- Carries 2,000 A from a water-cooled copper electrode down to a heater terminal in a vacuum furnace.
- Datum: the terminal's upper face, z upward.
- Below: terminal and band clamp, each with a 21 hole, fill z 0 to −34. The rod must draw them together. They are reached from underneath.
- Above: the electrode's flat end at z 154, 36 in diameter, with an M20 thread 28 deep.
- Around: a ceramic sleeve of bore 31 fills the length between the two.
- Electrode and rod are joined on the bench, then lowered through the sleeve as one.
- The terminal's end runs at 1,150 °C or more. No carbon is allowed, and the vacuum is 0.01 Pa.
- Six a furnace for 20 furnaces: 120 a year.

Copper melts at 1,085 °C, so it can't reach the terminal, and graphite is excluded. The rod is molybdenum.

It is 30 mm thick, which fills the 31 mm sleeve with just enough play to pass. At 2,000 A that means 2.8 A/mm². A plain 20 mm rod would carry 6.4 A/mm² and make 2.25 times the heat.

Both ends are turned down to M20 studs, so that the 30 mm body leaves flat shoulders. These press on the terminal and on the electrode and pass the current there, not only through the threads. Behind each shoulder a relief, 16.4 mm in diameter and 5 mm long, lets the thread run out, so the faces can close fully.

The lower stud is 56 mm long: 34 for terminal and clamp, 18 for an M20 nut and 4 to spare. The upper one is 24 mm and stops short of the bottom of the 28 mm thread.

Two flats, 24 mm apart, take a spanner when the rod is screwed into the electrode. They are milled into the body, so nothing stands out to catch in the sleeve.

CAD program (OpenSCAD, mm):

```openscad
// Lead rod.

$fn = 96;

POWER_FACE = 840;
TERMINAL_TOP = 486;
LEAD_D = 30;
LEAD_THREAD = 20;
LEAD_STUD = 24;
LEAD_TAIL = 56;
LEAD_RELIEF = [16.4, 5];  // diameter, width
LEAD_FLATS = [24, 20];    // across, height
LEAD_CHAMFER = 2;
ELECTRODE_FOOT = -200;

LEAD_LENGTH = POWER_FACE + ELECTRODE_FOOT - TERMINAL_TOP;
LEAD_FLATS_Z = LEAD_LENGTH - 2 * LEAD_FLATS[1];

// Two opposite flats, open to the outside.
module flats(across, z0, z1) {
    for (a = [0, 180])
        rotate([0, 0, a])
            translate([across / 2, -across, z0])
                cube([across / 2, 2 * across, z1 - z0]);
}

// The turned rod, as a profile of (radius, z).
module rod() {
    thread = LEAD_THREAD / 2;
    relief = LEAD_RELIEF[0] / 2;
    bottom = -LEAD_TAIL;
    top = LEAD_LENGTH + LEAD_STUD;

    rotate_extrude()
        polygon([
            [0, bottom],
            [thread - LEAD_CHAMFER, bottom],
            [thread, bottom + LEAD_CHAMFER],
            [thread, -LEAD_RELIEF[1]],
            [relief, -LEAD_RELIEF[1]],
            [relief, 0],
            [LEAD_D / 2, 0],
            [LEAD_D / 2, LEAD_LENGTH],
            [relief, LEAD_LENGTH],
            [relief, LEAD_LENGTH + LEAD_RELIEF[1]],
            [thread, LEAD_LENGTH + LEAD_RELIEF[1]],
            [thread, top - LEAD_CHAMFER],
            [thread - LEAD_CHAMFER, top],
            [0, top]
        ]);
}

module lead_rod() {
    difference() {
        rod();
        flats(LEAD_FLATS[0], LEAD_FLATS_Z, LEAD_FLATS_Z + LEAD_FLATS[1]);
    }
}

lead_rod();
```
